- Closes the housing under a drone's motor and carries the motor's speed controller on its inner face.
- Datum: the motor's axis, x outward along the arm, z = 0 at the housing's lower face.
- Housing opening: x = −100 to 48, at most 63 mm wide. The housing itself ends at x = 50 and is 67 mm wide.
- Housing threads: M4 at (−88, ±26) and (40, ±26).
- Controller: flat foot of 96 × 56 mm centred at x = −20, with M3 threads at (−58, 0) and (18, 0).
- Heat: the controller passes 4 kW in hover; allow 2% loss, 80 W.
- Air: the propeller's stream passes outside.
- Water must drain at the inner end, near x = −89, where on half of the motors a thin lead also enters, through a grommet for a 7 mm hole.
- 480 a year.

This lid is mainly a heat sink. It is milled in one piece from 6061, which conducts well, so no joint lies between the controller's seat and the fins.

The plate is 156 × 67 mm and only 2 mm thick, to keep mass off the arm's tip. Six fins, 2 mm thick, 8 mm high and 108 mm long, stand under the controller. They raise the outer surface from about 10,200 to 20,800 mm². Whether that holds the temperature at 80 W must be tested in hover.

The fins run along the arm, with 7 mm between them for a sturdy cutter. The middle gap is 10 mm, so the heads of the two controller screws fit there. The fins stop short of the four corner screws and of the two 7 mm holes for drain and lead.

One hole would drain the lid fully only where no lead enters. On the half of the motors with a lead, the grommet in the hole at (−89, 0) stands 2 mm above the inner face and would keep water that deep round the controller. So the second hole, at (−89, 13), stays open on every motor.

The inner face stays flat for contact. It is also the face that holds the plate down while everything else is milled.

CAD program (CadQuery, mm):

```python
"""Controller lid."""

import cadquery as cq

CLEAR = {3: 3.4, 4: 4.5, 5: 5.5, 6: 6.6, 8: 9}
CLAMP_HALF = 33.5
POD_END = 50
POD_CORNER = 14
LID_FROM = -106
LID_T = 2
LID_SCREWS = [(x, y) for x in (-88, 40) for y in (26, -26)]
FINS_Y, FIN_T, FIN_H, FINS_X = (6, 15, 24, -6, -15, -24), 2, 8, (-78, 30)
LID_HOLE = (-89, 0, 7)  # way for the receiver's lead, or else a second drain
LID_DRAIN = (-89, 13)  # of the same size, and always open: the lead's grommet stands 2 above the inner face
ESC_SCREWS = [(-58, 0), (18, 0)]

fins = (
    cq.Workplane("XY", origin=(0, 0, -LID_T))
    .pushPoints([(sum(FINS_X) / 2, y) for y in FINS_Y])
    .rect(FINS_X[1] - FINS_X[0], FIN_T)
    .extrude(-FIN_H)
)

lid = (
    cq.Workplane("XY")
    .center((LID_FROM + POD_END) / 2, 0)
    .rect(POD_END - LID_FROM, 2 * CLAMP_HALF)
    .extrude(-LID_T)
    .edges("|Z and <X")
    .fillet(3)
    .edges("|Z and >X")
    .fillet(POD_CORNER)
    .union(fins)
)

lid = (
    lid.faces(">Z")
    .workplane(origin=(0, 0, 0))
    .pushPoints(LID_SCREWS)
    .hole(CLEAR[4])
    .faces(">Z")
    .workplane(origin=(0, 0, 0))
    .pushPoints(ESC_SCREWS)
    .hole(CLEAR[3])
    .faces(">Z")
    .workplane(origin=(0, 0, 0))
    .pushPoints([LID_HOLE[:2], LID_DRAIN])
    .hole(LID_HOLE[2])
)

result = lid
```
